Job: close the underside of a 20 × 11.3 mm micro servo over its circuit board, motor tail and lead. 5,000 a year; it lives in dusty toy cars that hit kerbs.

Take z = 0 at the lowest point and x from the body's middle. The case above meets it at z = 5.5, with two cheeks reaching 0.6 mm down, 9.14 mm apart over their outsides, at x = 2.2 to 6.9. The board fills x = -9.1 to 2, 8.8 mm wide, z = 4.7 to 5.5, but for a cut-out round the motor; solder ends hang to z = 4.25 at x = -7.5. The motor, 8 mm across at x = 4.325, ends at z = 1.85, and a 0.8 mm thick lead passes beneath it.

The lead leaves at x = 10 through a soft grommet with its foot at z = 1.6. The grommet is 3.7 mm wide, with a flange 5 mm wide at x = 8.45 to 9.35 that must not pull out.

Four M1.2 screws with 1.8 mm heads come from below at (±8.55, ±4.15): 12 mm long at the lead end, 10 mm at the other. They should end 2 to 2.5 mm above z = 11.2.

Only the motor end needs depth, so I step the room: its floor is at z = 0.6 under the motor, 1.9 in the middle and 3.45 under the solder ends. The outside follows in two waves and rises to z = 3, which saves weight and leaves floors of 0.6 mm and 0.45 mm at the two ends. The motor's tail clears its floor by 1.25 mm, enough for the lead.

The cover is milled from 6061-T6 from four sides, since the waves and the slanted side grooves can't be reached from above. The grooves are styling. Anodising finishes it.

A ledge at z = 4.6 lies 0.1 mm under the board and traps it without clamping it. The same opening receives the two cheeks. The outlet is 3.8 mm wide with a 5.2 mm cross slot behind a 0.6 mm wall, so the grommet's flange can't pass.

The screw heads sit in counterbores at z = 1.3 and 3.6. From there the two lengths reach 2.1 and 2.4 mm past z = 11.2.

The part in CadQuery (millimetres):

```python
"""Bottom cover."""

import math
import cadquery as cq

length, width, corner_r = 20, 11.3, 0.5
lower_seam = 5.5
edge_break = 0.1
heel_z = 3  # the underside at the end away from the lead
waves = [(-6.2, heel_z, 1.2), (-5.4, 1.3, 0.8), (-2.9, 0.7, 1.2), (-2.3, 0, 1)]  # x, z, radius
groove_r, groove_depth, groove_angle = 0.794, 0.55, 20
grooves = [(-6.1, 4.35, 10), (2.75, 4.3, 6)]  # x, z, length
board_seat = (-9.3, 9.3, 4.6, 11.2)
tail_room, tail_floors = (-8.9, 9.3, 4.2, 10.7), [(-8.9, 3.45), (-4.9, 1.9), (-1.7, 0.6)]  # floors: x from, z
room_r = 1.3
screw_x = 8.55
screw_y = 4.15
long_seat_z = 1.3
short_seat_z = 3.6
screw_hole_d = 1.3
counterbore_d = 2
screw_spots = [(sx * screw_x, sy * screw_y) for sx in (1, -1) for sy in (1, -1)]
board_t = 0.8
board_float = 0.1
board_z = lower_seam - board_t
board_seat_z = board_z - board_float
notch_w = 3.8
notch_z = 1.6
notch_wall = 0.6
flange_w = 5.2
flange_slot = 1.2


def level(z):
    return cq.Workplane("XY", origin=(0, 0, z))


def heading(degrees):
    return (math.cos(math.radians(degrees)), 0, math.sin(math.radians(degrees)))


def milled_room(room, z, top, x_from=None):
    """A milled room, with its corners cut across where the case screws pass."""
    x0, x1, half, diagonal = room
    x0 = x0 if x_from is None else x_from
    corners_cut = level(z).polygon(4, 2 * diagonal).extrude(top - z)
    return (
        level(z)
        .moveTo((x0 + x1) / 2, 0)
        .rect(x1 - x0, 2 * half)
        .extrude(top - z)
        .intersect(corners_cut)
        .edges("|Z")
        .fillet(room_r)
    )


def notch():
    """The lead's outlet, with the cross slot that locks the grommet."""
    return (
        level(notch_z)
        .moveTo(length / 2, 0)
        .rect(2 * notch_wall + flange_slot, notch_w)
        .extrude(lower_seam - notch_z)
        .moveTo(length / 2 - notch_wall - flange_slot / 2, 0)
        .slot2D(flange_w, flange_slot, 90)
        .extrude(lower_seam - notch_z)
    )


def underside():
    """What is cut from under the bottom cover."""
    points = [(-length / 2 - 3, heel_z), *[w[:2] for w in waves], (2, 0), (2, -1), (-length / 2 - 3, -1)]
    s = cq.Workplane("XZ").polyline(points).close().extrude(width, both=True)
    for x, z, r in waves:
        s = s.edges(cq.selectors.NearestToPointSelector((x, 0, z))).fillet(r)
    return s


p = cq.Workplane("XY").rect(length, width).extrude(lower_seam).edges("|Z").fillet(corner_r)
p = p.cut(underside())

# slanted grooves in both sides
for side in (1, -1):
    for x, z, run in grooves:
        start = (x, side * (width / 2 + groove_r - groove_depth), z)
        groove = (
            cq.Workplane(cq.Plane(origin=start, xDir=heading(-groove_angle), normal=(0, 1, 0)))
            .moveTo(-groove_r, 0)
            .threePointArc((-groove_r * math.sqrt(0.5), groove_r * math.sqrt(0.5)), (0, groove_r))
            .lineTo(run, groove_r)
            .threePointArc((run + groove_r * math.sqrt(0.5), groove_r * math.sqrt(0.5)), (run + groove_r, 0))
            .close()
            .revolve(360, (0, 0, 0), (1, 0, 0))
        )
        p = p.cut(groove)

# seat of the board, and the stepped room for the motor's tail and the lead
p = p.cut(milled_room(board_seat, board_seat_z, lower_seam))
for x, z in tail_floors:
    p = p.cut(milled_room(tail_room, z, board_seat_z, x_from=x))
p = p.newObject(p.faces(">Z").val().innerWires()[0].Edges()).chamfer(edge_break)
p = p.cut(notch())

for x, y in screw_spots:
    seat_z = short_seat_z if x < 0 else long_seat_z
    p = p.cut(cq.Workplane("XY").moveTo(x, y).circle(screw_hole_d / 2).extrude(lower_seam))
    p = p.cut(cq.Workplane("XY").moveTo(x, y).circle(counterbore_d / 2).extrude(seat_z))

result = p
```
